- Hangs a motor from a gear case, beside a belt drive, and closes the worm's bearing.
- Datum: the worm's axis; forward and up are positive.
- Gear case: flat face, 40 mm bearing flush with it, four M5 on a 54 mm circle, at 45° to forward and up. The bearing pushes out with up to 1.4 kN.
- Shaft seal: 17 x 30 x 4.
- Motor: 3.7 kg, 90 mm in diameter, 150 mm long, centre at (-88, -137), 50 mm spigot, two M6 threads 75 mm apart. It must move 8 mm toward the worm to free the belt, and 3 mm away to tension it.
- A 90-tooth pulley runs on the worm, 7 mm off the gear case's face.
- Belt guard: 50 mm round the worm's axis and 18 mm round the motor's, open toward the plate and to the rear; two M4 screws at (21, -56) and (-31, -109). It draws off forward, rising at 25°.
- A fence is welded along the belt's rear run.
- 200 a year.

One flat piece can do all these jobs, so I laser-cut it from 5 mm S235 and machine only what needs accuracy: the seal's seat and the screw holes round it, in one set-up.

The seat is a 30 mm hole, so 5 mm of plate all round laps over the 40 mm bearing and holds it in. Four M5 screws share the 1.4 kN, about 25 MPa each. The pulley runs 2 mm in front of them, so their heads are countersunk.

The motor's spigot and its two screws sit in slots that point at the worm, with 11 mm of travel for freeing and tensioning the belt.

The outline follows the belt guard, with ears for its screws, and widens to a 94 mm disc behind the motor. Above that disc the rear edge is straight for the fence. The motor's weight acts about 75 mm off the plate: 36 N x 75 mm = 2.7 N m, or some 23 MPa beside the slots, where about 28 mm of plate remain.

The part in OpenSCAD (millimetres):

```openscad
// Motor plate. X points forward and Y up, with the worm's axis at (88, 0); z = 0 lies against the gear case, and the belt runs on the -Z side.

$fn = 180;
eps = 0.01;

function polar(radius, angle, about = [0, 0]) = about + radius * [cos(angle), sin(angle)];
function circle_of(radius, count, start = 0, about = [0, 0]) =
    [for (k = [0 : count - 1]) polar(radius, start + k * 360 / count, about)];

// Clearance holes
clear_4 = 4.5;
clear_5 = 5.5;
clear_6 = 6.6;
sunk_head_5 = 11.2;  // ISO 10642

drive_centres = 88;
drive_at = [drive_centres, 0];
plate_screws = circle_of(27, 4, 45, drive_at);
motor_at = [0, -137];
motor_d = 90;
motor_spigot = 50;
belt_angle = atan2(motor_at.y, motor_at.x - drive_centres);
motor_holes = circle_of(37.5, 2, 90);
motor_slide = [8, 3];
motor_screws = [for (q = motor_holes) polar(norm(q), belt_angle + atan2(q.y, q.x), motor_at)];
plate_t = 5;
guard_r = [50, 18];
guard_ear = 6.5;
guard_side = acos((guard_r[0] - guard_r[1]) / norm(motor_at - drive_at));  // from the belt's line to the normals of its two runs
guard_screws = [for (s = [25, 100])
    polar(s, belt_angle + guard_side - 90, polar(guard_r[0] + 4, belt_angle + guard_side, drive_at))];
guard_pull = 25;
ear_fillet = 4;
seal_d = 30;  // shaft seal 17 x 30


module discs(points, d) {
    for (q = points) translate(q) circle(d = d);
}

// X along the belt's rear run, Y toward it
module fence() {
    translate(polar(guard_r[0], belt_angle - guard_side, drive_at))
        rotate(belt_angle - guard_side + 90)
            children();
}

// Round both pulleys, and from there on to the rear, against the way that the guard draws off.
module guard_plan() {
    top = polar(guard_r[0], guard_pull + 90, drive_at);
    low = polar(guard_r[1], guard_pull - 90, motor_at);

    // the ears run into the front of the guard with fillets
    offset(r = -ear_fillet) offset(delta = ear_fillet) {
        hull() {
            translate(drive_at) rotate(belt_angle + guard_side) circle(guard_r[0]);
            translate(motor_at) rotate(belt_angle + guard_side) circle(guard_r[1]);
        }
        discs(guard_screws, 2 * guard_ear);
    }
    polygon([top, polar(-80, guard_pull, top), polar(-80, guard_pull, low), low]);
}

module motor_slots(points, d) {
    for (q = points)
        hull()
            for (s = [-motor_slide[0], motor_slide[1]])
                translate(polar(s, belt_angle, q)) rotate(belt_angle) circle(d = d);
}

module countersink(points, d, head, m) {
    sink = (head - m) / 2;
    for (q = points) translate([q.x, q.y, -plate_t]) {
        translate([0, 0, -eps]) cylinder(d = d, h = plate_t + 2 * eps);
        translate([0, 0, -eps]) cylinder(r1 = head / 2 + eps, r2 = m / 2, h = sink + eps);
    }
}


difference() {
    translate([0, 0, -plate_t]) linear_extrude(plate_t) difference() {
        union() {
            difference() {
                guard_plan();
                fence() translate([-300, -200]) square([600, 200]);
            }
            translate(motor_at) circle(motor_d / 2 + 2);
        }
        discs([drive_at], seal_d);
        motor_slots([motor_at], motor_spigot + 1);
        motor_slots(motor_screws, clear_6);
        discs(guard_screws, clear_4);
    }
    countersink(plate_screws, clear_5, sunk_head_5, 5);
}
```
